- The face to which a robot's tool is bolted; it turns with the last axis.
- Datum: the tool face, distances going back from it.
- Tool side to ISO 9409-1-31.5-4-M5: 40 mm spigot, 20 mm recess, four M5 and a 5 mm pin hole on a 31.5 circle.
- The lip of a 40 mm shaft seal runs between 7 and 11. The fixed nose ends at 6, and has a lip of bore 36 whose front is at 13.
- Crossed roller bearing, inner ring 25 bore, from 16 to 24. A hub fills the rear 2 of that bore and shoulders on the ring from behind.
- Six M4 screws on a 17 circle come from behind, through the reducer's cup and the hub.
- 6 kg tool, 10 N m of tilt, 23 N m peak torque. Spatter; grease behind.
- 800 a year.

Tool fits and seal land must stay exact and free of rust, with no coat to wear off. So the flange is turned from stainless 303, which cuts well, and left bare.

One diameter of 40, 12 long, is both the standard's spigot and the seal's land. Behind it a neck of 30 passes through the nose's lip and ends as the shoulder for the bearing ring. A 25 mm spigot enters the ring but stops 0.15 short of the hub, so the six M4 screws clamp the ring and not the hub.

At about 5.8 kN a screw and a friction of 0.15 they hold 6 × 5.8 × 0.15 × 8.5 = 44 N m, against 23.

All holes are blind: the M4 threads are 9 deep from behind, the M5 threads 7.5 and the pin hole 6 from the front. So grease cannot reach the tool. The recess is 20 across and 5 deep.

The part in build123d (millimetres):

```python
"""Tool flange: z runs along the last axis from the wrist centre, and the tool face lies at z = 98 and looks along +Z."""

import math
from dataclasses import dataclass
from build123d import *

CUT = Mode.SUBTRACT
WAYS = {"+X": (1, 0, 0), "-X": (-1, 0, 0), "+Y": (0, 1, 0), "-Y": (0, -1, 0), "+Z": (0, 0, 1), "-Z": (0, 0, -1)}


@dataclass(frozen=True)
class Cut:
    """A machined feature in a face that looks along `way` and lies at `level`; spots are in the two other coordinates."""
    name: str
    kind: str  # face, pad, rebate, slot, groove, back (faced from behind), seat, hole, ream or tap
    way: str
    level: float
    spots: list
    d: float  # of a pad: twice its corner radius; of a rebate: the width of the oval that it leaves
    depth: float  # of a face or pad: the stock above it
    cored: float = 0  # the bore that is there already
    size: tuple = ()  # of a pad; of a rebate or slot: its straight length
    sink: tuple = ()  # counterbore: diameter, depth
    place: Location = None  # of a slanted face, in which way, level and spots then count


@dataclass(frozen=True)
class Turned:
    """A round piece along Z from `start`: steps (diameter, end) outside and inside, and the chamfer of its edges."""
    start: float
    outside: list
    inside: list = ()
    edge: float = 0.4


def polar(r, angle, centre=(0, 0)):
    return centre[0] + r * math.cos(math.radians(angle)), centre[1] + r * math.sin(math.radians(angle))


def ring(circle, count, first=0, centre=(0, 0)):
    return [polar(circle / 2, first + 360 * k / count, centre) for k in range(count)]


def both(v):
    return -v, v


FLANGE = 98
PITCH = {3: 0.5, 4: 0.7, 5: 0.8, 6: 1, 8: 1.25, 10: 1.5, 12: 1.75, 14: 2}
LEAD_IN = 0.5
NIP = 0.15
CUP_CIRCLE = 17
J6_BEARING = 74
NOSE_STEP = 86
HUB_FACE = J6_BEARING + 2
TOOL_FLANGE = Turned(HUB_FACE + NIP, [(25, J6_BEARING + 8), (30, NOSE_STEP), (40, FLANGE)], [(0, FLANGE - 5), (20, FLANGE)])
TOOL_FLANGE_CUTS = [
    Cut("tool threads", "tap", "+Z", FLANGE, ring(31.5, 4, 45), 5, 7.5),
    Cut("tool pin hole", "ream", "+Z", FLANGE, ring(31.5, 1, 90), 5, 6),
    Cut("flexspline threads", "tap", "-Z", TOOL_FLANGE.start, ring(CUP_CIRCLE, 6), 4, 9)]


def point(way, level, spot):
    """The point at `level` along the axis of `way`, with `spot` as its two other coordinates."""
    p = list(spot)
    p.insert("XYZ".index(way[-1]), level)
    return Vector(*p)


def on(way, level, spot=(0, 0)):
    """A place on a face: z along `way`."""
    return Plane(point(way, level, spot), x_dir=(0, 1, 0) if way[-1] == "X" else (1, 0, 0), z_dir=WAYS[way]).location


def across(axis, level):
    """The sketch plane square to an axis, with the two other coordinates as its own."""
    return {"X": Plane.YZ.offset(level), "Y": Plane.XZ.offset(-level), "Z": Plane.XY.offset(level)}[axis]


def outline(corners):
    """A sketch through corners (u, v) or (u, v, radius)."""
    with BuildSketch() as sketch:
        with BuildLine():
            Polyline(*[c[:2] for c in corners], close=True)
        make_face()
        for u, v, radius in (c for c in corners if len(c) == 3):
            fillet(sketch.vertices().sort_by_distance((u, v, 0))[0], radius)
    return sketch.sketch


def oblong(u0, u1, v0, v1, radius=0):
    return outline([(*c, radius) if radius else c for c in ((u0, v0), (u1, v0), (u1, v1), (u0, v1))])


def panel(centre, size, radius):
    return oblong(*[middle + half for middle, side in zip(centre, size) for half in both(side / 2)], radius)


def oval(centre, pitch, wide, slant=0):
    with BuildSketch() as sketch:
        with Locations(centre):
            SlotCenterToCenter(pitch, wide, rotation=slant) if pitch else Circle(wide / 2)
    return sketch.sketch


def prism(sketch, axis, start, end, mode=Mode.ADD, taper=0, edge=0):
    """Extrudes a sketch along an axis, with draft, and with a radius round its far end."""
    way = point(axis, math.copysign(1, end - start), (0, 0))
    with BuildPart(mode=Mode.PRIVATE) as feature:
        extrude(across(axis, start) * sketch, abs(end - start), dir=way)
        if taper:
            draft([f for f in feature.faces() if abs(f.normal_at().dot(way)) < 0.5], Plane(point(axis, start, (0, 0)), z_dir=way), taper)
        if edge:
            fillet(feature.faces().sort_by(Axis((0, 0, 0), way))[-1].edges(), edge)
    add(feature.part, mode=mode)


def spun(corners):
    """The solid of revolution of corners (radius, z) about Z."""
    with BuildPart(mode=Mode.PRIVATE) as feature:
        revolve(Plane.XZ * outline(corners), Axis.Z)
    return feature.part


def revolved(corners, axis="Z", centre=(0, 0), mode=Mode.ADD):
    add(on("+" + axis, 0, centre) * spun(corners), mode=mode)


def drilling(cut):
    """Diameter and full depth of the drill that opens a hole."""
    if cut.kind == "tap":
        return cut.d - PITCH[cut.d], cut.depth + 2 * PITCH[cut.d]
    return (round(cut.d - 0.2, 1), cut.depth + 1) if cut.kind == "ream" else (cut.d, cut.depth + 0.5)


def section_of(cut):
    """Half the section of what a round cut takes away, with its face on z = 0."""
    r = cut.d / 2
    if cut.kind == "face":
        return [(cut.cored / 2, 0), (r, 0), (r, cut.depth), (cut.cored / 2, cut.depth)]
    if cut.kind in ("groove", "back"):
        return [(cut.cored / 2, 0), (r, 0), (r, -cut.depth), (cut.cored / 2, -cut.depth)]
    if cut.kind == "seat":
        return [(0, 0), (0, -cut.depth), (r, -cut.depth), (r, -LEAD_IN), (r + LEAD_IN, 0)]
    drill, deep = drilling(cut)
    wide, step = cut.sink or (cut.d, cut.depth)
    mouth = [(drill / 2, -step), (wide / 2, -step), (wide / 2, 0)] if wide > drill else [(r, 0)]
    return [(0, 0), (0, -deep - drill / 2 * math.tan(math.radians(20))), (drill / 2, -deep), *mouth]


def machine(cuts):
    """Takes faces, seats and holes off the piece that is being built."""
    for cut in cuts:
        if cut.kind == "pad":
            with BuildPart(mode=Mode.PRIVATE) as stock:
                for spot in cut.spots:
                    prism(panel(spot, cut.size, cut.d / 2), cut.way[-1], cut.level, cut.level + sum(WAYS[cut.way]) * cut.depth)
            add((cut.place or Location()) * stock.part, mode=CUT)
        elif cut.kind == "slot":
            prism(oval(*cut.spots, *cut.size, cut.d, 90), cut.way[-1], cut.level + sum(WAYS[cut.way]), cut.level - sum(WAYS[cut.way]) * cut.depth, CUT)
        elif cut.kind == "rebate":
            inner, outer = [oval(*cut.spots, *cut.size, cut.d + more) for more in (0, 20)]
            prism(outer - inner, cut.way[-1], cut.level, cut.level - sum(WAYS[cut.way]) * cut.depth, CUT)
        else:
            tool = spun(section_of(cut))
            add([(cut.place or Location()) * on(cut.way, cut.level, spot) * tool for spot in cut.spots], mode=CUT)


def contour(piece, inside=False):
    """The corners (radius, z) along the outside or the bore of a turned piece, with a chamfer on each edge."""
    steps, sign, c = (piece.inside, -1, piece.edge) if inside else (piece.outside, 1, piece.edge)
    corners, z = [], piece.start
    for k, (d, end) in enumerate(steps):
        r = d / 2
        first, last = [r > 0 and (not 0 <= n < len(steps) or sign * (d - steps[n][0]) > 0) for n in (k - 1, k + 1)]
        corners += [(r - sign * c, z), (r, z + c)] if first else [(r, z)]
        corners += [(r, end - c), (r - sign * c, end)] if last else [(r, end)]
        z = end
    return corners or [(0, piece.start), (0, piece.outside[-1][1])]


def turn(piece):
    revolved(contour(piece) + contour(piece, inside=True)[::-1])


shape = TOOL_FLANGE
cuts = TOOL_FLANGE_CUTS

with BuildPart() as piece:
    turn(shape)
    machine(cuts)

result = piece.part
```
